- Slows a position sensor's drive. Two are used in a row, turning on two fixed 3 mm pins 22.8 mm apart.
- Datum: the gear's front face, with distances measured backward along its pin.
- Driven by: a 12-tooth pinion, module 0.6, 20°, shift +0.35, on the other pin; it covers at least 0 to 3 mm.
- Drives: a 64-tooth wheel, shift -0.35, on the other pin, from 3.55 to 6.05 mm.
- Next part on the same axis: its stop face lies 7.6 mm behind the first gear's face, 7.35 mm behind the second's.
- Stops in front, on the same axis: a fixed boss, 6.2 mm across, 0.1 mm before the first gear's face; the end of the first gear's driving pinion, 8.8 mm across the tips, 0.05 mm before the second's.
- Step wanted: 64:12 in each gear.
- Walls: 20.6 mm from the pin's axis.
- Load: only the friction of a potentiometer and two switch cams. Light grease.
- 100,000 a year.

Acetal runs on a steel pin without a bush, and at this load moulded teeth are good enough. The gear is one moulding, with no later work.

A 64-tooth wheel, 39.2 mm across the tips, leaves 1 mm to the walls. It is 2.5 mm thick, so the next wheel, which starts at 3.55 mm, passes 1.05 mm behind it. The 12-tooth pinion runs on from there to 7.0 mm. It covers the driven wheel's full width and leaves 0.6 mm, or 0.35 mm for the second gear, to the next part on the axis. The neighbours therefore keep the gears in place without clips.

The wheel's shift of -0.35 and the pinion's +0.35 thicken the pinion's roots and keep the centre distance at 22.8 mm. The bore is 3.15 mm. The gate sits on the wheel's face, 6 mm from the axis: away from the teeth, and outside the stops in front, which reach out to 4.4 mm.

The part in CadQuery (millimetres):

```python
"""Sensor gear. Its front face lies at z = 0, and backward is -z."""

import math
import cadquery as cq

SENSOR_PINION, SENSOR_WHEEL = (0.6, 12, 0.35), (0.6, 64, -0.35)
BACKLASH = 0.06                         # off each gear's tooth
SENSOR_BORE = 3.15
SENSOR_FACE = 2.5
SENSOR_STEP = 3.55
tan = lambda degrees: math.tan(math.radians(degrees))


def polar(r, angle):
    return r * math.cos(math.radians(angle)), r * math.sin(math.radians(angle))


def pitch_r(gear):
    return gear[0] * gear[1] / 2


def tip_r(gear):
    return pitch_r(gear) + gear[0] * (1 + gear[2])


def gear_outline(gear, z=0):
    """Involute teeth of 20 degrees, laid out in arcs, with round roots; one tooth points along x."""
    module, teeth, shift = gear
    pitch, tip = pitch_r(gear), tip_r(gear)
    root, pressure = tip - 2.25 * module, math.radians(20)
    base, foot = pitch * math.cos(pressure), root + 0.25 * module
    involute = lambda a: math.tan(a) - a
    half = (math.pi / 2 + 2 * shift * tan(20)) / teeth - BACKLASH / (2 * pitch) + involute(pressure)
    flank = lambda r: math.degrees(half - involute(math.acos(min(base / r, 1))))
    stretches = [(foot, (foot + pitch) / 2, pitch), (pitch, (pitch + tip) / 2, tip)] if teeth < 20 else [(foot, (foot + tip) / 2, tip)]
    step = 360 / teeth
    outline = cq.Workplane("XY", origin=(0, 0, z)).moveTo(*polar(foot, -flank(foot)))
    for a in (k * step for k in range(teeth)):
        for _, middle, high in stretches:
            outline = outline.threePointArc(polar(middle, a - flank(middle)), polar(high, a - flank(high)))
        outline = outline.threePointArc(polar(tip, a), polar(tip, a + flank(tip)))
        for low, middle, _ in reversed(stretches):
            outline = outline.threePointArc(polar(middle, a + flank(middle)), polar(low, a + flank(low)))
        outline = outline.threePointArc(polar(root, a + step / 2), polar(foot, a + step - flank(foot)))
    return outline.close()


SENSOR_GEAR_LENGTH = 2 * SENSOR_STEP - 0.1


def make_sensor_gear():
    wheel = gear_outline(SENSOR_WHEEL).extrude(-SENSOR_FACE)
    pinion = gear_outline(SENSOR_PINION, -SENSOR_FACE).extrude(SENSOR_FACE - SENSOR_GEAR_LENGTH)
    bore = cq.Workplane("XY").circle(SENSOR_BORE / 2).extrude(-SENSOR_GEAR_LENGTH)
    return wheel.union(pinion).cut(bore)


result = make_sensor_gear()
```
